We need a strip of cloth for the back of a finger in a powered glove. It covers two bending spans between three plastic clips that stand 21 mm apart. Take the middle of the first clip as datum: the strip starts there and ends in the middle of the third, at 42 mm, where the next cloth begins.

Each clip is 8 mm long and 19 mm wide, and has two 2.8 mm studs, 10 mm apart across the finger. Webbing of 20 x 0.5 mm underneath takes the 17 N between clips. Each span bends from straight to 37.5°, about 260,000 times. Neighbouring fingers' centre lines are 26 mm apart at the knuckles. A set holds sixteen, so 800,000 a year.

With the webbing taking the pull, the cloth only has to bend easily and pad the finger. Faced neoprene, 2 mm thick, does both, and a steel-rule die cuts strip and holes together at this number.

The flat blank is 42 x 25 mm. A width of 25 mm covers the webbing and the clips with 3 mm to spare on each side of a clip, room for an overlocked edge, and still leaves about 1 mm to the next finger at the knuckles.

Two 3 mm holes, 10 mm apart, take the middle clip's studs. Each end has two half holes, because the strip butts against its neighbour in the middle of a clip: the clip covers the joint, and its studs pass between the two cloths. Both ends are alike, so the strip can't be sewn in the wrong way round.

The model, in CadQuery:

```python
"""Long finger cloth, drawn as it lies on a bent finger; the die cuts the flat blank."""

import math
import cadquery as cq

CLIP_W = 8
PITCH = 21  # from clip to clip along a finger
CURL = 18  # degrees that each span is drawn bent
STUD_Y = 5
PUNCH_D = 3  # the width of holes
CLOTH = 2
FINGER_W = 25


def along(profile, s):
    """The place s mm along a profile of (length, angle) steps, which starts along X and curls toward -Z."""
    place = cq.Location()
    for length, angle in profile:
        part = min(s, length)
        if angle and part > 0:
            radius = length / math.radians(angle)
            turn = cq.Location((0, 0, 0), (0, 1, 0), angle * part / length)
            place = place * cq.Location((0, 0, -radius)) * turn * cq.Location((0, 0, radius))
        else:
            place = place * cq.Location((part, 0, 0))
        s -= part
    return place


def span(angle):
    """The cloth from the middle of one clip to the middle of the next."""
    return [(CLIP_W / 2, 0), (PITCH - CLIP_W, angle), (CLIP_W / 2, 0)]


def link_pattern(spans):
    """A finger's cloth from the middle of one clip over so many spans."""
    profile = span(CURL) * spans
    run = PITCH * spans
    bends = [(PITCH * k + CLIP_W / 2, PITCH * (k + 1) - CLIP_W / 2) for k in range(spans)]

    def point(s, height):
        x, _, z = (along(profile, s) * cq.Location((0, 0, height))).toTuple()[0]
        return x, z

    top, bottom = CLOTH / 2, -CLOTH / 2
    outline = cq.Workplane("XZ").moveTo(*point(0, top))
    for a, b in bends:
        outline = outline.lineTo(*point(a, top)).threePointArc(point((a + b) / 2, top), point(b, top))
    outline = outline.lineTo(*point(run, top)).lineTo(*point(run, bottom))
    for a, b in reversed(bends):
        outline = outline.lineTo(*point(b, bottom)).threePointArc(point((a + b) / 2, bottom), point(a, bottom))
    body = outline.lineTo(*point(0, bottom)).close().extrude(FINGER_W / 2, both=True)

    # holes for the studs of the clips
    for k in range(spans + 1):
        studs = (
            cq.Workplane(cq.Plane(along(profile, PITCH * k)))
            .pushPoints([(0, -STUD_Y), (0, STUD_Y)])
            .circle(PUNCH_D / 2)
            .extrude(CLOTH, both=True)
        )
        body = body.cut(studs)
    return body


result = link_pattern(2)
```
